Carry three cameras over the window in a survey drone's belly, hung so that rotor vibration doesn't blur them.

- Datum: underside of the plate above, at the window's centre; X along the drone.
- Four soft silicone dampers hang from that plate at (±65, ±16). Each is 9 mm high and 14 across, has a stiffness of 0.25 N/mm, and buttons into a 7 mm hole in material 2 mm thick. Its 8.6 mm head must be reachable.
- The window below is 136 x 48 mm. A foam trim round it rises to 27.5 mm below datum. If a damper fails, nothing may fall through.
- Cameras: 25 x 25 x 12, lens 14 across and 6.5 long, pointing down. Each has two M2.5 threads on a diagonal, ±9.5 mm from the lens in X and Y. Together 56 g.
- Hung mass about 80 g; rotors shake at 60 Hz.
- The underside is visible. 100 a year.

The tray has to be light, yet stiff enough that the dampers do the moving. I print it in ASA with its visible face on the bed.

The floor is 146 x 56 mm and 1.6 mm thick. It overlaps the window by 5 mm at the ends and 4 mm at the sides, so it can't drop out. As drawn, it is 2.2 mm above the foam. Its 80 g (0.78 N) stretches the four dampers by 0.78 / (4 x 0.25) = 0.8 mm, so it hangs 1.4 mm above the foam, which stops it in a hard landing.

Four stools reach up 16.3 mm to the dampers. Each has a 2 mm top with a 7 mm hole, on two 1.6 mm walls 9.6 mm apart. The space between the walls is open at both ends, so slim pliers can pull the 8.6 mm head through; it is too narrow for fingers. Ribs 10 mm high run from stool to stool along both sides and stiffen the thin floor.

The cameras stand in a row, 38 mm apart, with their lenses through 14.5 mm holes. Their screws enter from below.

CAD program (CadQuery, mm):

```python
"""Camera tray. Hangs by four stools on the dampers. It is larger than the window, so it can't drop out.

Z = 0 is the floor's underside, 25.3 mm below the brief's datum as drawn; Z points up.
"""

import cadquery as cq

SIDES = (1, -1)
M25_CLEAR = 2.7
QUADRANTS = [(1, -1), (1, 1), (-1, 1), (-1, -1)]
ARM_Z = 161
ARM_AF = 19
PLATE_T = 1.21
DECK_Z = ARM_Z - ARM_AF / 2
CRADLE_H = 66
CRADLE_T = 2
CRADLE_Z = DECK_Z - PLATE_T - CRADLE_H
DAMPER = (65, 16)
DAMPER_H = 9
DAMPER_NECK = 7
DAMPERS = [(sx * DAMPER[0], sy * DAMPER[1]) for sx, sy in QUADRANTS]
TRAY_Z, TRAY_L, TRAY_W, TRAY_T, TRAY_R = 57, 146, 56, 1.6, 12
TRAY_POST_H = CRADLE_Z - CRADLE_T - DAMPER_H - TRAY_Z
CAMERA_PITCH = 38
CAMERA_HOLES = 19
LENS_D = 14
CAMERAS = {"colour": (CAMERA_PITCH, 6), "thermal": (0, 0), "infrared": (-CAMERA_PITCH, -6)}  # x of the lens, y of the lead
CAMERA_SCREWS = [(x + s * CAMERA_HOLES / 2, s * CAMERA_HOLES / 2) for x, _ in CAMERAS.values() for s in SIDES]
TRAY_RIB, TRAY_RIB_H, STOOL_SPAN = 1.6, 10, 9.6

floor = cq.Workplane("XY").rect(TRAY_L, TRAY_W).extrude(TRAY_T).edges("|Z").fillet(TRAY_R)
ribs = (  # ribs from stool to stool
    cq.Workplane("XY")
    .rarray(1, 2 * DAMPER[1] + STOOL_SPAN + TRAY_RIB, 1, 2)
    .rect(2 * DAMPER[0], TRAY_RIB)
    .extrude(TRAY_RIB_H)
)
at_dampers = cq.Workplane("XY", origin=(0, 0, TRAY_T)).pushPoints(DAMPERS)
stools = at_dampers.rect(STOOL_SPAN + 1, STOOL_SPAN + 2 * TRAY_RIB).extrude(TRAY_POST_H - TRAY_T)
openings = at_dampers.rect(STOOL_SPAN + 1, STOOL_SPAN).extrude(TRAY_POST_H - TRAY_T - CRADLE_T)
necks = at_dampers.circle(DAMPER_NECK / 2).extrude(TRAY_POST_H)
lenses = (
    cq.Workplane("XY")
    .rarray(CAMERA_PITCH, 1, len(CAMERAS), 1)
    .circle(LENS_D / 2 + 0.25)
    .extrude(TRAY_T)
)
screws = cq.Workplane("XY").pushPoints(CAMERA_SCREWS).circle(M25_CLEAR / 2 + 0.1).extrude(TRAY_T)

result = floor.union(ribs).union(stools).cut(openings).cut(necks).cut(lenses).cut(screws)
```
